- Middle part of a premium RC servo's case, 40 × 20 mm outside; 10,000 a year. Splash-proof, and should catch the eye.
- Origin: outline centre on the lower joint face; x toward the lead. Upper joint at z 22.4.
- Motor Ø17 × 20 at x −9.35, face at z 18.4, two M1.6 screws at y ±5.2. Its pinion (z 20.6 to 22.1) drives a Ø15.2 wheel at x −0.65.
- Right above that pinion: a Ø3.5 × 2 bush, thrust face z 25.1. A wheel with a Ø7 bore turns round it from z 22.0.
- Bearing Ø13 × 4 at x 10 and flanged bush Ø4.2 at x −0.65, both seated from z 20.5.
- The output shaft turns in that bearing: its Ø16.8 wheel starts at z 23.7, and its Ø4.9 magnet holder hangs down to z 13.3, over the sensor board.
- Sensor board at x 10, top z 10.5, M2 screws at y ±5.6; its wires and plug hang below.
- Bottom cover's lip R8.52 about x 10, 1.1 high; top cover's room R8.55 about x ±10; 0.6 mm O-rings; M2 screws through at 35.5 × 15.5.
- Stall puts 590 N on the bearing; the motor sheds heat here.

The motor has to lose heat and the bearing needs a stiff seat, so I mill this from 6061-T6 and anodise it black. The motor face at 18.4 and the bearing top at 20.5 leave a 2.1 mm deck between motor and gears.

The bush above the motor pinion needs a support inside a turning wheel. A Ø6.4 hood rises 4.5 mm from the deck and leaves 0.3 mm to the wheel's bore. One side is open for the lowest 2 mm, so the Ø15.2 wheel can reach the pinion.

From below come the close motor bore and, behind a 1.15 mm wall, the electronics bay with two shelves for the sensor board. The bearing seat is 12.99 mm, a light press.

An R8.52 lip on top locates the cover with 0.03 mm a side. Grooves 0.5 mm deep wrap both ends and are cut bright after anodising, for looks. They leave 1.0 mm of wall beside the motor, 0.95 mm at the lead end and 0.65 mm outside the screw holes.

The part in FreeCAD (millimetres):

```python
"""Middle case."""

import math
import FreeCAD as App
import Part
from FreeCAD import Vector

BODY_L, BODY_W, CORNER_R = 40, 20, 1.5
MIDDLE_H = 22.4
SEAM_BREAK = 0.15
LEAD_IN = 0.3
GROOVE_W, GROOVE_PITCH, GROOVE_FIRST = 1.5, 3.5, 2.5
GROOVE_DEPTH, GROOVE_RUN_OUT_R = 0.5, 4
GROOVES_MOTOR_END = (12.6, 10.8, 9, 7.2, 5.4, 3.6)
GROOVES_LEAD_END = (3.6, 5.4, 7.2, 10, 10.8, 12.6)
SCREW_PITCH = (35.5, 15.5)
SCREW_D = 2
SCREW_CLEAR, SCREW_TAP_DRILL = 2.2, 1.6
ROOM_R, LIP_R, LIP_INNER_R, LIP_H = 8.55, 8.52, 7.8, 1.1
REBATE_R = 9.3
REBATE_DEPTH = 0.45
LIGHT_PRESS = 0.01
# Bushes: bore, outside, length, flange
PIN_BUSH = (2, 3.5, 2, 0)
LOWER_CENTRE_BUSH = (2.7, 4.2, 2.2, 5.4)
BUSH_PROUD = 0.1
OUTPUT_X = 10
LAST_CENTRES, FIRST_CENTRES = 10.65, 8.7
CENTRE_X = OUTPUT_X - LAST_CENTRES
MOTOR_X = CENTRE_X - FIRST_CENTRES
LOWER_BEARING = (5, 13, 4)
LOWER_SEAT_D = LOWER_BEARING[1] - LIGHT_PRESS
SHAFT_HOLE = 6.2
RING_RELIEF_D = 11
RING_RELIEF_DEPTH = 0.1
MOTOR_D = 17
MOTOR_SCREW_Y = 5.2
MOTOR_SCREW_CLEAR = 1.8
MOTOR_SEAT, DECK_TOP, SHELF, BAY_TOP = 18.4, 20.5, 10.5, 15.6
BAY_X, BAY_R, SHELF_X, CHANNEL_W, LIP_ROOM_DEPTH = 0.3, 3.1, 7.4, 6.8, 1.3
HOOD_D, HOOD_H, HOOD_BORE, WINDOW_R, WINDOW_H = 6.4, 4.5, 4, 5, 2
SENSOR_SCREW_Y = 5.6
SENSOR_THREAD_L, SENSOR_DRILL_L = 3.8, 4.6
CENTRE_SEAT_DEPTH = LOWER_CENTRE_BUSH[2] + BUSH_PROUD
UP = Vector(0, 0, 1)


def arc(x, y, radius, start, stop):
    """An arc about (x, y), counter-clockwise between two angles in degrees."""
    return Part.makeCircle(radius, Vector(x, y, 0), UP, start, stop)


def outline_of(arcs):
    """The face inside a row of counter-clockwise arcs joined by straight lines."""
    edges = []
    for this, following in zip(arcs, arcs[1:] + arcs[:1]):
        edges += [this, Part.makeLine(this.Vertexes[-1].Point, following.Vertexes[0].Point)]
    return Part.Face(Part.Wire(edges))


def rounded_rectangle(x0, x1, width, radius):
    """A rectangle from x0 to x1, centred on the x axis, with round corners."""
    y = width / 2 - radius
    return outline_of([
        arc(x1 - radius, y, radius, 0, 90),
        arc(x0 + radius, y, radius, 90, 180),
        arc(x0 + radius, -y, radius, 180, 270),
        arc(x1 - radius, -y, radius, 270, 360),
    ])


def extrude(face, height, z=0):
    """The face raised to z and extruded upwards."""
    return face.translated(Vector(0, 0, z)).extrude(UP * height)


def oval(radius, x0=None, x1=None):
    """A round-ended outline from x0 to x1; without them its ends are struck from the output axis and its mirror."""
    x0, x1 = -OUTPUT_X - radius if x0 is None else x0, OUTPUT_X + radius if x1 is None else x1
    return outline_of([arc(x0 + radius, 0, radius, 90, 270), arc(x1 - radius, 0, radius, -90, 90)])


def lower_oval(radius):
    """The lower joint's outline, struck from the motor's axis and the output's."""
    return oval(radius, x0=MOTOR_X - radius)


def rim(part, z, radius):
    """The round edges of that radius at height z."""
    return [e for e in part.Edges if isinstance(e.Curve, Part.Circle) and abs(e.Curve.Radius - radius) < 1e-4 and abs(e.Curve.Center.z - z) < 1e-4]


def bay_outline():
    """The room for the electronics, between the motor's bore and the lead end."""
    return outline_of([
        arc(BAY_X + BAY_R, ROOM_R - BAY_R, BAY_R, 90, 180),
        arc(BAY_X + BAY_R, BAY_R - ROOM_R, BAY_R, 180, 270),
        arc(OUTPUT_X, 0, ROOM_R, -90, 90),
    ])


def upper_bay_outlines():
    """What is left of that room between and beside the two shelves of the sensor board."""
    reach = ROOM_R - LEAD_IN
    return [
        rounded_rectangle(BAY_X, SHELF_X, 2 * ROOM_R, BAY_R),
        oval(CHANNEL_W / 2, OUTPUT_X - reach, OUTPUT_X + reach),
    ]


def full_depth_from(length):
    """How far from the middle of the case a groove of that length reaches its depth."""
    return BODY_L / 2 - length + math.sqrt(GROOVE_RUN_OUT_R**2 - (GROOVE_RUN_OUT_R - GROOVE_DEPTH) ** 2)


def groove_outline(length, end):
    """What one groove takes off the +x (end = 1) or -x end of the case; it runs out in the cutter's arc."""
    last = full_depth_from(length)
    x, y = BODY_L / 2 - GROOVE_DEPTH, BODY_W / 2 - GROOVE_DEPTH
    r = CORNER_R - GROOVE_DEPTH
    start, side = last - GROOVE_RUN_OUT_R, y + GROOVE_RUN_OUT_R
    face = Part.Face(Part.Wire([
        arc(last, side, GROOVE_RUN_OUT_R, 180, 270),
        Part.makeLine(Vector(last, y, 0), Vector(x - r, y, 0)),
        arc(x - r, y - r, r, 0, 90),
        Part.makeLine(Vector(x, y - r, 0), Vector(x, r - y, 0)),
        arc(x - r, r - y, r, 270, 360),
        Part.makeLine(Vector(x - r, -y, 0), Vector(last, -y, 0)),
        arc(last, -side, GROOVE_RUN_OUT_R, 90, 180),
        Part.makeLine(Vector(start, -side, 0), Vector(BODY_L, -side, 0)),
        Part.makeLine(Vector(BODY_L, -side, 0), Vector(BODY_L, side, 0)),
        Part.makeLine(Vector(BODY_L, side, 0), Vector(start, side, 0)),
    ]))
    return face if end > 0 else face.rotated(Vector(0, 0, 0), UP, 180)


case = extrude(rounded_rectangle(-BODY_L / 2, BODY_L / 2, BODY_W, CORNER_R), MIDDLE_H)
case = case.makeChamfer(SEAM_BREAK, [e for e in case.Edges if e.BoundBox.ZLength < 0.01])
for end, lengths in ((-1, GROOVES_MOTOR_END), (1, GROOVES_LEAD_END)):
    for k, length in enumerate(lengths):
        case = case.cut(extrude(groove_outline(length, end), GROOVE_W, GROOVE_FIRST + k * GROOVE_PITCH - GROOVE_W / 2))

# Gear deck: lip, hood over the motor pinion, seats of the lower bearing and the bushes
lip = extrude(oval(LIP_R), LIP_H, MIDDLE_H)
lip = lip.makeChamfer(LEAD_IN, [e for e in lip.Edges if e.BoundBox.ZMin > MIDDLE_H + LIP_H - 0.01])
case = case.fuse(lip).removeSplitter()
case = case.cut(extrude(oval(LIP_INNER_R), MIDDLE_H, DECK_TOP))
case = case.fuse(Part.makeCylinder(HOOD_D / 2, HOOD_H, Vector(MOTOR_X, 0, DECK_TOP))).removeSplitter()
relief_depth = LOWER_BEARING[2] + RING_RELIEF_DEPTH
pin_seat_depth = PIN_BUSH[2] - BUSH_PROUD
for tool in (
    Part.makeCylinder(WINDOW_R, WINDOW_H, Vector(MOTOR_X + WINDOW_R, 0, DECK_TOP)),
    Part.makeCylinder(LOWER_SEAT_D / 2, LOWER_BEARING[2], Vector(OUTPUT_X, 0, DECK_TOP - LOWER_BEARING[2])),
    Part.makeCylinder(RING_RELIEF_D / 2, relief_depth, Vector(OUTPUT_X, 0, DECK_TOP - relief_depth)),
    Part.makeCylinder(LOWER_CENTRE_BUSH[1] / 2, CENTRE_SEAT_DEPTH, Vector(CENTRE_X, 0, DECK_TOP - CENTRE_SEAT_DEPTH)),
    Part.makeCylinder(PIN_BUSH[1] / 2, pin_seat_depth, Vector(MOTOR_X, 0, DECK_TOP + HOOD_H - pin_seat_depth)),
):
    case = case.cut(tool)
case = case.removeSplitter()
case = case.makeChamfer(LEAD_IN, rim(case, DECK_TOP, LOWER_SEAT_D / 2) + rim(case, DECK_TOP, LOWER_CENTRE_BUSH[1] / 2) + rim(case, DECK_TOP + HOOD_H, PIN_BUSH[1] / 2))

# From below: seal rebate, motor bore, electronics bay
tools = [
    extrude(lower_oval(REBATE_R), REBATE_DEPTH),
    extrude(lower_oval(ROOM_R), LIP_ROOM_DEPTH),
    extrude(bay_outline(), SHELF),
]
tools += [extrude(outline, BAY_TOP) for outline in upper_bay_outlines()]
tools += [
    Part.makeCylinder(MOTOR_D / 2, MOTOR_SEAT, Vector(MOTOR_X, 0, 0)),
    Part.makeCylinder(HOOD_BORE / 2, DECK_TOP + WINDOW_H, Vector(MOTOR_X, 0, 0)),
    Part.makeCylinder(SHAFT_HOLE / 2, DECK_TOP, Vector(OUTPUT_X, 0, 0)),
]
for side in (-1, 1):
    tools.append(Part.makeCylinder(MOTOR_SCREW_CLEAR / 2, DECK_TOP, Vector(MOTOR_X, side * MOTOR_SCREW_Y, 0)))
    sensor_screw = Vector(OUTPUT_X, side * SENSOR_SCREW_Y, 0)
    tools.append(Part.makeCylinder(SCREW_D / 2, SHELF + SENSOR_THREAD_L, sensor_screw))
    tools.append(Part.makeCylinder(SCREW_TAP_DRILL / 2, SHELF + SENSOR_DRILL_L, sensor_screw))
    for end in (-1, 1):
        tools.append(Part.makeCylinder(SCREW_CLEAR / 2, MIDDLE_H, Vector(end * SCREW_PITCH[0] / 2, side * SCREW_PITCH[1] / 2, 0)))
for tool in tools:
    case = case.cut(tool).removeSplitter()

result = case
Part.show(result)
```
